The two narrow ends of a robot's floor cabinet have to be closed, 200 pieces a year, by something that comes off for service. Heights are from the floor: each end has two 40 mm square legs, 352 mm apart between centres, with M4 threads on their centre lines at 120 and 600 mm; the oak top's surface lies at 699.5 mm, and the bolt-down feet, whose anchor lugs stand out under the closure, need free access up to 30 mm. The neighbouring side sheets are 1.5 mm thick, lie on the legs' outer faces and should have their edges hidden. It is bumped by knees and wiped wet, but carries nothing.

With no load to carry, a flat sheet screwed to the legs will do. DC01 at 1.5 mm is stiff enough over a 352 mm span to take a knee, and powder coating protects it from wet cloths.

The width is 352 + 40 + 2 × 1.5 = 395 mm, so the panel overlaps the edges of both side sheets. It runs from 35 mm above the floor, clear of the anchor lugs, up to 699.5 mm, flush with the oak. That also hides the wood's end grain.

Four 5 mm holes for M4 screws leave half a millimetre all round for a welded frame that is never quite true. The corners are rounded by 2 mm. The outline is laser cut, and its edges are chamfered by 0.3 mm on both faces: hands grip them when the panel comes off, and coating is thin on a sharp edge. Both ends use the same panel.

CAD program (CadQuery, mm):

```python
"""End panel."""

import cadquery as cq

TOP, TOP_T = 700, 20  # the height above the floor
CABINET_X, CABINET_Y = (-575, 165), (-215, 180)
PANEL_T = 1.5
TUBE = 40
LEG_Z = 35
PANEL_SCREW_Z = (120, 600)
EDGE_BREAK = 0.3  # on cut edges that a hand meets
LEG_X = (CABINET_X[0] + PANEL_T + TUBE / 2, CABINET_X[1] - PANEL_T - TUBE / 2)
LEG_Y = (CABINET_Y[0] + PANEL_T + TUBE / 2, CABINET_Y[1] - PANEL_T - TUBE / 2)
FRAME_TOP = TOP - TOP_T


def panel_outline(end):
    """The end panels rise flush with the wood; the long ones stop under it."""
    span = LEG_Y[1] - LEG_Y[0] if end else LEG_X[1] - LEG_X[0]
    width = span + TUBE + (2 * PANEL_T if end else -1)
    height = (TOP if end else FRAME_TOP) - 0.5 - LEG_Z
    return (
        cq.Sketch()
        .push([(0, LEG_Z + height / 2)])
        .rect(width, height)
        .reset()
        .vertices()
        .fillet(2)
        .reset()
        .push([(x, z) for x in (-span / 2, span / 2) for z in PANEL_SCREW_Z])
        .circle(2.5, mode="s")
        .reset()
    )


end = True

panel = (
    cq.Workplane("XY")
    .placeSketch(panel_outline(end))
    .extrude(PANEL_T)
    .faces("|Z")
    .edges()
    .filter(lambda edge: not edge.IsClosed())  # the rim, not the screw holes
    .chamfer(EDGE_BREAK)
)

result = panel
```
